The turning camera head of an inspection robot needs a bearing carrier under it, 60 a year. The datum is the pan axis at the underside of the head's housing, z up.

- Housing: a 9 mm floor with a 42 mm hole and four M5 threads on a 72 mm circle, at 45° to the axes.
- Spindle, which stands still: 20 mm in diameter, with a 46 mm flange whose top is at z = −28, and a 23.6 mm shoulder from there up to the lower bearing. It stands on a plate whose top is at z = −33, and which is screwed on from below.
- Bearings 20 × 32 × 7 mm, at z = −20.5 to −13.5 and z = 0 to 7, with a 13.5 mm sleeve between their inner rings and a plain ring on the spindle over the upper one.
- Two adjusting screws in the housing's floor, at (33, ±8), must be reached from below with a 2.5 mm hex key while the plate is off.

The head weighs 5.5 kg, and a blocked tilt drive adds a 5 N·m tilting moment. Water dripping on the plate must not reach the bearings.

Both bearing seats and the pilot must share one axis, so the neck is turned from 6061 bar, 92 mm across, with the whole 31.98 mm bore cut in one pass from below. The pilot, at the other end, is then turned with the neck on a mandrel in that bore.

The bearings' centres are 20.5 mm apart. A 5 N·m moment puts 5 / 0.0205 = 244 N on each, small for a 6804. The upper bearing meets a shoulder 2 mm thick at the top; a groove under the lower one takes a plain ring that keeps the set in. It must have no lugs: those of a DIN 472 circlip would foul the spindle's shoulder. A 41.94 mm pilot, 9 mm high, centres the housing.

The body is 32 mm deep and ends 1 mm above the fixed plate. A 48 mm recess drops over the spindle's flange with 1 mm all round, so water would have to climb the flange to get in.

Four 5.5 mm holes on the 72 mm circle have counterbores 10 mm deep, which hide the screw heads. With the plate off, two 5 mm holes let the hex key through to the adjusting screws.

The part in CadQuery (millimetres):

```python
"""Neck."""

from math import cos, radians, sin
import cadquery as cq

CLEAR = {2.5: 2.9, 3: 3.4, 4: 4.5, 5: 5.5, 6: 6.6, 8: 9}  # ISO 273 clearance holes


def polar(r, angle):
    return r * cos(radians(angle)), r * sin(radians(angle))


def circle_of(r, count, first=0):
    return [polar(r, first + k * 360 / count) for k in range(count)]


BEARINGS = {"626": (6, 19, 6), "6001": (12, 28, 8), "6004": (20, 42, 12), "6804": (20, 32, 7), "6805": (25, 37, 7), "6807": (35, 47, 7), "6809": (45, 58, 7)}
BORE_CLIP = {32: (33.7, 1.2), 37: (39, 1.5), 42: (44.5, 1.75), 47: (49.5, 1.75), 58: (61, 2)}  # DIN 472 groove, thickness
CLIP_PLAY, PRESS = 0.1, 0.02  # in a circlip's groove; by which pressed seats are bored under size
SLEEVE_L = 13.5
TUBE_TOPS = [557, 718, 983, 1139, 1361]
CAP_T = 2
CAP_TOP = TUBE_TOPS[4] + CAP_T
TOP_PLATE = (146, 128, 8)
HEAD_BASE = (134, 112, 8)
BASE_Z = CAP_TOP + TOP_PLATE[2]
NECK_D, NECK_Z, NECK_BOLTS, NECK_PILOT = 92, BASE_Z + HEAD_BASE[2] + 1, circle_of(36, 4, 45), 42
BOX_Z = 1412
BOX_WALL = 9
MOTOR_X = 31
CARRIER_SCREWS = [(MOTOR_X + 2, -8), (MOTOR_X + 2, 8)]
SPINDLE_FLANGE = (46, 5)
PAN_BEARING_ZS = (BOX_Z - SLEEVE_L - BEARINGS["6804"][2], BOX_Z)


def turned(profile):
    """A closed (radius, z) outline, revolved about Z."""
    return cq.Workplane("XZ").polyline(profile).close().revolve(360, (0, 0, 0), (0, 1, 0))


def bore_groove(size, z, r=None):
    """Outline points, downward, of a DIN 472 groove whose lower flank lies at z."""
    (groove, thick), r = BORE_CLIP[size], r or size / 2
    return [(r, z + thick + CLIP_PLAY), (groove / 2, z + thick + CLIP_PLAY), (groove / 2, z), (r, z)]


def neck_profile():
    """z = 0 is the underside of the head's housing."""
    seat, width = BEARINGS["6804"][1:]
    foot, r, low, clip = NECK_Z - BOX_Z, NECK_D / 2, PAN_BEARING_ZS[0] - BOX_Z, BORE_CLIP[seat][1] + CLIP_PLAY
    room, roof, bore = SPINDLE_FLANGE[0] / 2 + 1, foot + SPINDLE_FLANGE[1], (seat - PRESS) / 2
    return [(room, foot), (r - 1, foot), (r, foot + 1), (r, 0), (NECK_PILOT / 2 - 0.03, 0), (NECK_PILOT / 2 - 0.03, BOX_WALL - 0.5), (NECK_PILOT / 2 - 0.5, BOX_WALL), (seat / 2 - 1.8, BOX_WALL),
            (seat / 2 - 1.8, width), (bore, width), *bore_groove(seat, low - clip, bore), (bore, roof + 0.5), (seat / 2 + 0.5, roof), (room, roof)]


result = (
    turned(neck_profile())
    .faces("<Z").workplane(origin=(0, 0, 0))
    .pushPoints(NECK_BOLTS)
    .cboreHole(CLEAR[5], 10, 10)
    .faces(">Z").workplane(origin=(0, 0, 0))
    .pushPoints(CARRIER_SCREWS)  # for the hex key to the adjusting screws
    .hole(5)
)
```
